- Flange along a long side of a transformer tank, to which the cover is bolted oil-tight.
- Datum: x 0 at mid-length, y 0 on the tank's inner wall plane, outward positive.
- It rests on an 8 mm thick band at y 0 to 8. The end flanges, 45 mm wide, meet it at y 0 from x ±434 outward.
- Ten M10 cover bolts: pitch 102 mm, x -459 to 459, y 24, with 20 mm washers below. Each squeezes the gasket with about 2 kN.
- Squeezed gasket: y 5.5 to 17.5. Stop bars, 4.5 mm square, are centred at y 3 and y 35.
- Lifting hooks, carried by the band, also touch it from below at x ±408, as far out as y 39.
- The cover's skirt starts at y 52; its solid corner pieces fill the space outward from x ±479, y 45.
- Outdoors. 1,000 a year.

The flange must carry gasket, stop bars and bolts in one flat plane. I laser-cut it from 8 mm S235, with all ten bolt holes in the same cut so that they match the cover.

- **Width, 45 mm.** This takes the outer stop bar, which ends at y 37.25, and the hooks' bearing to y 39. It stays 7 mm inside the skirt.
- **Length, 958 mm.** The rim runs past the tank's corners and takes the corner bolts itself, so the end flanges can be plain bars between the two long ones.
- **Thickness.** Bolt and gasket pull 12.5 mm apart: 2,000 x 12.5 = 25,000 Nmm on each 102 mm pitch. That bends the plate at the band's face with 25,000 x 6 / (102 x 8²) = 23 MPa.
- **Holes, 12 mm.** They give an M10 bolt 1 mm of play all round for welding errors, and stay 0.5 mm clear of the squeezed gasket.
- **Outer corners, R10.** A square corner would touch the cover's corner piece; the radius leaves 4 mm.

The part in CadQuery (millimetres):

```python
"""Long rim. Here y 0 is at its mid-width, 22.5 mm outward of the tank's inner wall plane; z 0 is its underside."""

import cadquery as cq

TANK_L = 878
TANK_W = 442
PLATE = 5
RIM_W, RIM_T, RIM_R = 45, 8, 10
BOLTS_X, BOLTS_Y, BOLT_PITCH_X, BOLT_PITCH_Y, BOLT_HOLE = 10, 6, 102, 96, 12
WALL_X, WALL_Y = TANK_L / 2 - PLATE, TANK_W / 2 - PLATE
BOLT_Y = (BOLTS_Y - 1) * BOLT_PITCH_Y / 2

end, edge = WALL_X + RIM_W, RIM_W / 2

result = (
    cq.Workplane("XY")
    .box(2 * end, RIM_W, RIM_T, centered=(True, True, False))
    .edges("|Z and >Y")
    .fillet(RIM_R)
    .faces(">Z")
    .workplane(origin=(0, BOLT_Y - WALL_Y - edge, RIM_T))
    .rarray(BOLT_PITCH_X, 1, BOLTS_X, 1)
    .hole(BOLT_HOLE)
)
```
